Round the nose of our delivery robot runs a rubber safety bumper, and above it begins a plastic cover. Design what holds both to the floor plate.

The floor plate is 8 thick. Its edge is 441 wide with straight sides, corners of 40.5 radius and a nose bowed to 860.5 radius, 378 ahead of the axle line. The part belongs to the front half; a matching rear one starts at the axle line.

Heights from the plate's underside: the bumper's bonded back covers 0 to 20.5, and the cover's rim starts at 21. At the rim the cover's inner face lies 4.5 outside the plate's edge, and it leans in 1 degree as it rises. One M4 screw on each flank holds it, 30 ahead of the axle line and 25.5 up. A light sits in the cover from 39 up. The bumper's lead, in a 6.4 mm sleeve, enters at the nose's middle, 15 up.

If the robot drives into a wall it pushes with 700 N. Quantity: 100 a year.

Bumper and cover both follow the plate's outline, so one continuous strip along that edge can serve both. I bend it from 30 × 4 flat bar in S235 and weld it to the plate. Cutting this upright band from thick plate would waste nearly all of it.

The 4 mm thickness fits the 4.5 inside the cover and leaves 0.5 for the bend's error at the rim, and 0.34 at the bar's top, 9 higher, where the cover has leant in by 0.16. It also gives an M4 thread more than five turns, so the cover's screws need no nuts behind.

At 30 high, the lower 20.5 back the bumper and the top 9 stand behind the cover's rim, where the two screws go. The light above stays clear. The plate's edge takes a wall's push directly on the lowest 8; above that the bar stands free and bends. Even if all 700 N came at the bumper's top, 12.5 over the plate, and on only 50 of the bar's length, the 8750 N mm would give 66 N/mm², against the 235 at which S235 yields.

A 7 mm hole at the nose passes the bumper's lead. Each end stops 0.5 short of the axle line, so the two halves can't foul each other in the welding jig.

CAD program (FreeCAD, mm):

```python
"""Front rail."""

import math

import FreeCAD as App
import Part
from FreeCAD import Vector

LENGTH = 785
WIDTH = 470
GROUND = 25
CORNER_R, BOW_R = 55, 875  # bowed ends keep the body inside its 840 turning circle
SIDES = (1, -1)  # left, right
FLOOR_T = 8
FLOOR_Z = GROUND + FLOOR_T
RAIL_IN, RAIL_T, RAIL_H, RAIL_GAP = 10.5, 4, 30, 1
DRAFT = 1
COVER_IN = 7
COVER_Z = 46
FLANK_SCREW_Y = -30
FLANK_SCREW_Z = 4.5


def flank(side, y, z):
    """A place on the cover's drafted flank, z up from its rim, and the flank's normal."""
    a = math.radians(DRAFT)
    normal = Vector(side * math.cos(a), 0, math.sin(a))
    up = Vector(-side * math.sin(a), 0, math.cos(a))
    return Vector(side * (WIDTH / 2 - COVER_IN), y, COVER_Z) + up * z, normal


NOSE_FLANK_SCREWS = [flank(s, FLANK_SCREW_Y, FLANK_SCREW_Z) for s in SIDES]
BUMPER_LEAD_Z = FLOOR_Z + 7


def hole(place, normal, d, depth):
    """A plain hole, down from its place."""
    return Part.makeCylinder(d / 2, depth, place, normal * -1)


def bowed(width, length, corner, bow, end_y):
    """The nose end of a plan with straight sides, bowed ends and round corners, cut off at end_y."""
    x = width / 2
    bow_y = bow - length / 2
    corner_x = x - corner
    corner_y = bow_y - math.sqrt((bow - corner) ** 2 - corner_x**2)

    # the corner meets the bow on the line through both centres
    out = Vector(corner_x, corner_y - bow_y, 0).normalize()
    meet = Vector(0, bow_y, 0) + out * bow
    middle = Vector(corner_x, corner_y, 0) + (out + Vector(1, 0, 0)).normalize() * corner

    right_end, left_end = Vector(x, end_y, 0), Vector(-x, end_y, 0)
    right, left = Vector(x, corner_y, 0), Vector(-x, corner_y, 0)
    left_meet = Vector(-meet.x, meet.y, 0)
    left_middle = Vector(-middle.x, middle.y, 0)
    edges = [
        Part.LineSegment(left_end, left).toShape(),
        Part.Arc(left, left_middle, left_meet).toShape(),
        Part.Arc(left_meet, Vector(0, -length / 2, 0), meet).toShape(),
        Part.Arc(meet, middle, right).toShape(),
        Part.LineSegment(right, right_end).toShape(),
        Part.LineSegment(right_end, left_end).toShape(),
    ]
    return Part.Face(Part.Wire(edges))


def plan(inset):
    """The nose end of the robot's outline, so far inside the bumper."""
    return bowed(WIDTH - 2 * inset, LENGTH - 2 * inset, CORNER_R - inset, BOW_R - inset, -RAIL_GAP / 2)


def make_front_rail():
    """Flat bar, rolled round the floor plate's edge. It carries the bumper and takes the covers' screws."""
    height = Vector(0, 0, RAIL_H)
    bar = plan(RAIL_IN).extrude(height).cut(plan(RAIL_IN + RAIL_T).extrude(height))
    holes = [hole(place - Vector(0, 0, GROUND), normal, 4, 16) for place, normal in NOSE_FLANK_SCREWS]
    holes.append(hole(Vector(0, -LENGTH / 2, BUMPER_LEAD_Z - GROUND), Vector(0, -1, 0), 7, 16))
    return bar.cut(holes)


result = make_front_rail()
Part.show(result)
```
